In a drone's two-axis gimbal, the roll motor turns this fork, and the camera tilts in it. Datum: crossing of the axes; x left (pitch), y aft (roll), z up; mm.

- Roll motor: face y 17, three M1.6 threads on an 8 circle, one at the top; 3 hole in the centre.
- Camera: 25.6 wide; tilts from 15° up to 90° down in flight, and unpowered until it meets the fork; its back sweeps a radius of 10, its front corners 12.4.
- Left: pitch motor on the plane x 14.3, pilot 4.95, two 1.4 screws at y 13.2, z ±3.2.
- Right: ball bearing 6 x 10 x 3, from x -13.9 to -16.9.
- Covers meet both sides at x ±14.3: radius 8.6 about the pitch axis, running into a 14 high tail that ends at y 17.
- Each side passes leads, 2.1 in all, toward the roll motor at 8.8 from its axis. They arrive with plugs fitted.
- Roll must stop at 50° against a fixed plate: underside z 8.2, from y 18.4 aft.
- Roll torque 4.5 mN·m at most.
- Visible, outdoors, very light; 30,000 a year.

Mass here must be turned and balanced, so the fork is a thin shell. ASA stands sunlight and is dark right through, which saves painting; moulding puts the motor's and the bearing's seats in one piece.

The cross-piece starts at y 11.6, behind the sweep of the camera's back, and is hollowed from the front to a 1.4 mm web that carries the roll motor. The camera's front corners swing wider, but at 90° down they have come only to y 7.3. Only the controller keeps that limit: unpowered, the camera can swing on to about 125°, where they meet the blocks of the pitch motor's screws. The side plates are about 1.2 mm thick and leave 0.3 mm beside the camera. Their inner faces lean slightly, so the core draws.

A 5 mm hole centres the pitch motor. Opposite, a ring about 12 mm across holds the bearing, with a shoulder on its inner side. A low lip on each plate locates the cover.

The slots for the leads are 2.4 mm wide and open at the back, since plugs would not pass through a hole. Two lugs reach back to y 21.2. Their upper corners, at x ±12.8 and z -2.5, meet the plate at 50°; there 4.5 mN·m makes only 0.45 N.

The model, in FreeCAD:

```python
"""Yoke."""

import math

import FreeCAD as App
import Part
from FreeCAD import Vector

SIDES = (1, -1)
WALL = 1.2
THIN = 1.0
GLUE_GAP = 0.05
LEAD_IN = 0.3
DECK = 31.6
GIMBAL = (0, -60.8, 17.8)
CHEEK_R = 8.6
CHEEK_HALF = 7.0
CHEEK_IN = 13.1
CHEEK_SEAM = 14.3
YOKE_BACK = 17.0
YOKE_WEB = 1.4
PITCH_SCREW = (13.2, 3.2)
ROLL_PCD = 8.0
IDLER_SHOULDER = 13.9
IDLER_D = 10.0
IDLER_H = 3.0
LEAD_SLOT, LEAD_R = 2.4, 8.8                # open slots in the yoke, from which the leads loop past the roll motor
ROLL_STOP = 50
DAMPER_H = 4.4


def lean(height, angle):
    return abs(height) * math.tan(math.radians(angle))


def polar(r, angle):
    return r * math.cos(math.radians(angle)), r * math.sin(math.radians(angle))


def post(root, tip, d, draft=0.6):
    """A drafted boss or recess on the x axis, d across at its tip."""
    return Part.makeCone(d / 2 + lean(tip - root, draft), d / 2, abs(tip - root),
                         Vector(root, 0, 0), Vector(tip - root, 0, 0))


def rod(start, end, d):
    return Part.makeCylinder(d / 2, (end - start).Length, start, end - start)


def block(x0, x1, y0, y1, z0, z1):
    return Part.makeBox(abs(x1 - x0), abs(y1 - y0), abs(z1 - z0),
                        Vector(min(x0, x1), min(y0, y1), min(z0, z1)))


def rib(x0, x1, z0, z1, root, tip, draft=0.6):
    """A drafted rib, pad or pocket along y, with its sizes at the tip."""
    x0, x1 = sorted((x0, x1))
    z0, z1 = sorted((z0, z1))
    ends = []
    for y, grow in ((root, lean(tip - root, draft)), (tip, 0)):
        ends.append(Part.makePolygon([
            Vector(x0 - grow, y, z0 - grow),
            Vector(x1 + grow, y, z0 - grow),
            Vector(x1 + grow, y, z1 + grow),
            Vector(x0 - grow, y, z1 + grow),
            Vector(x0 - grow, y, z0 - grow),
        ]))
    return Part.makeLoft(ends, True, True)


def cheek(inset, x, thickness):
    """A round cheek that runs into a straight arm through fillets of radius 8."""
    r, half, back = CHEEK_R - inset, CHEEK_HALF - inset, YOKE_BACK - inset
    reach = CHEEK_R + 8
    cz = CHEEK_HALF + 8
    cy = math.sqrt(reach ** 2 - cz ** 2)
    ty, tz = cy * r / reach, cz * r / reach
    # Middle of the fillet's arc
    toward = Vector(0, -cy / reach, -cz / reach - 1).normalize()
    my, mz = cy + toward.y * (8 + inset), cz + toward.z * (8 + inset)

    def at(y, z):
        return Vector(x, y, z)

    outline = Part.Wire([
        Part.Arc(at(ty, tz), at(-r, 0), at(ty, -tz)).toShape(),
        Part.Arc(at(ty, -tz), at(my, -mz), at(cy, -half)).toShape(),
        Part.LineSegment(at(cy, -half), at(back, -half)).toShape(),
        Part.LineSegment(at(back, -half), at(back, half)).toShape(),
        Part.LineSegment(at(back, half), at(cy, half)).toShape(),
        Part.Arc(at(cy, half), at(my, mz), at(ty, tz)).toShape(),
    ])
    return Part.Face(outline).extrude(Vector(thickness, 0, 0))


ROLL_HOLES = [polar(ROLL_PCD / 2, 90 + 120 * k) for k in range(3)]
MOUNT_TOP = DECK - DAMPER_H - GIMBAL[2]
ROLL_LUG_DROP, ROLL_LUG_END = 2.5, 21.2
ROLL_LUG = (MOUNT_TOP - WALL + ROLL_LUG_DROP * math.cos(math.radians(ROLL_STOP))) / math.sin(math.radians(ROLL_STOP))
YOKE_FRONT, FORK_FACE, PITCH_PILOT = 11.6, [(CHEEK_IN + 0.2, -10), (CHEEK_IN - 0.1, YOKE_BACK)], 1.1


def make_yoke():
    side_plate = cheek(0, CHEEK_IN - 0.2, CHEEK_SEAM - CHEEK_IN + 0.2)
    points = [Vector(x, y, -10) for x, y in [(0, -10), *FORK_FACE, (0, YOKE_BACK), (0, -10)]]
    side_plate = side_plate.cut(Part.Face(Part.makePolygon(points)).extrude(Vector(0, 0, 20)))
    lip = cheek(THIN + 0.08, CHEEK_SEAM, 0.8)         # lip that locates the cover
    lip = lip.cut(cheek(THIN + 0.85, CHEEK_SEAM, 0.8))
    side_plate = side_plate.fuse(lip).removeSplitter()

    yoke = rib(-CHEEK_IN - 0.4, CHEEK_IN + 0.4, 0.15 - CHEEK_HALF, CHEEK_HALF - 0.15, YOKE_BACK, YOKE_FRONT)
    yoke = yoke.cut(rib(-CHEEK_IN - 1, CHEEK_IN + 1, 1.3 - CHEEK_HALF, CHEEK_HALF - 1.3, YOKE_FRONT - 1, YOKE_BACK - YOKE_WEB))
    yoke = yoke.fuse(side_plate)
    yoke = yoke.fuse(side_plate.mirror(Vector(0, 0, 0), Vector(1, 0, 0))).removeSplitter()

    # Seats of the motors and the idler bearing, and ways of the leads
    yoke = yoke.cut(rod(Vector(12, 0, 0), Vector(15, 0, 0), 5))
    for side in SIDES:
        yoke = yoke.fuse(rib(10.4, CHEEK_IN + 0.4, side * 1.7, side * (CHEEK_HALF - 0.8), YOKE_BACK - YOKE_WEB, YOKE_FRONT))
        yoke = yoke.fuse(rib(side * (ROLL_LUG - 2.4), side * ROLL_LUG, -ROLL_LUG_DROP - 3.5, -ROLL_LUG_DROP, YOKE_BACK - 0.5, ROLL_LUG_END))       # meets the mount's plate at the end of the roll
        yoke = yoke.removeSplitter()
        y, z = PITCH_SCREW[0], side * PITCH_SCREW[1]
        yoke = yoke.cut(rod(Vector(10, y, z), Vector(15, y, z), PITCH_PILOT))
        yoke = yoke.cut(block(side * (LEAD_R - LEAD_SLOT / 2), side * 16, PITCH_SCREW[0] - 1.2, YOKE_BACK + 1, -LEAD_SLOT / 2, LEAD_SLOT / 2))
    yoke = yoke.fuse(post(-CHEEK_SEAM, -IDLER_SHOULDER - IDLER_H, IDLER_D + 2)).removeSplitter()
    yoke = yoke.cut(rod(Vector(-IDLER_SHOULDER, 0, 0), Vector(-18, 0, 0), IDLER_D + GLUE_GAP))
    yoke = yoke.cut(post(-IDLER_SHOULDER - IDLER_H, LEAD_IN - IDLER_SHOULDER - IDLER_H, IDLER_D + GLUE_GAP, 20))
    yoke = yoke.cut(rod(Vector(-12, 0, 0), Vector(-18, 0, 0), IDLER_D - 1.2))
    yoke = yoke.cut(rod(Vector(0, 10, 0), Vector(0, 18, 0), 3))
    for x, z in ROLL_HOLES:
        yoke = yoke.cut(rod(Vector(x, 10, z), Vector(x, 18, z), 1.8))
    return yoke.removeSplitter()


result = make_yoke()
Part.show(result)
```
